Shut-off valve, sealing insert, 4,000 a year. The insert sits in the end of a steel stem and closes a conical metal seat for 50 ms, up to once a second, with 36 N. The gas is CHF3 at up to 4 bar absolute, 15 to 50 °C; rubber is not allowed.

Datum: the mouth of the stem's pocket, z = 0, stem above. The pocket is 6.00 mm across and 2.0 deep. After insertion the stem's rim is staked inward to a 5.1 mm bore, from z = 0 to −0.3, and must hold the insert in.

The metal seat has a 90° cone, 3.5 mm at its mouth and narrowing to a 3 mm bore. When shut, the mouth lies at z = −0.65. The valve opens by only 0.15 mm, so the height from pocket floor to sealing cone counts: hold it to ±0.02 mm.

The seat's cone between 3 and 3.5 mm projects to 2.55 mm², so 36 N gives 14 MPa. PCTFE bears that, creeps less than PTFE and suits a clean gas. It is turned from rod, cone first, so that the cone and the shoulder it starts from are cut together.

The body is 6.06 mm across and 2 mm high, a 0.06 mm press in the pocket, with a 0.3 mm chamfer to lead it in. Below it a 90° cone runs from 4.8 to 2.4 mm over 1.2 mm. It measures 3.5 mm across at 0.65 mm below the shoulder, where it meets the seat's mouth, and its tip enters the 3 mm bore.

The step from the body to the 4.8 mm root is the ledge for the staked rim, which covers about 0.45 mm of it all round and stays 0.15 mm clear of the cone's root.

The part in build123d (millimetres):

```python
"""Soft seat."""

from build123d import *

UP = (Align.CENTER, Align.CENTER, Align.MIN)
DOWN = (Align.CENTER, Align.CENTER, Align.MAX)
BREAK = 0.3
SOFT_D, SOFT_H, SOFT_ROOT_D, SOFT_TIP_D, SOFT_PRESS = 6, 2, 4.8, 2.4, 0.06

with BuildPart() as seat:
    Cylinder((SOFT_D + SOFT_PRESS) / 2, SOFT_H, align=UP)
    chamfer(seat.edges().sort_by(Axis.Z)[-1], BREAK)
    Cone(SOFT_TIP_D / 2, SOFT_ROOT_D / 2, (SOFT_ROOT_D - SOFT_TIP_D) / 2, align=DOWN)

result = seat.part
```
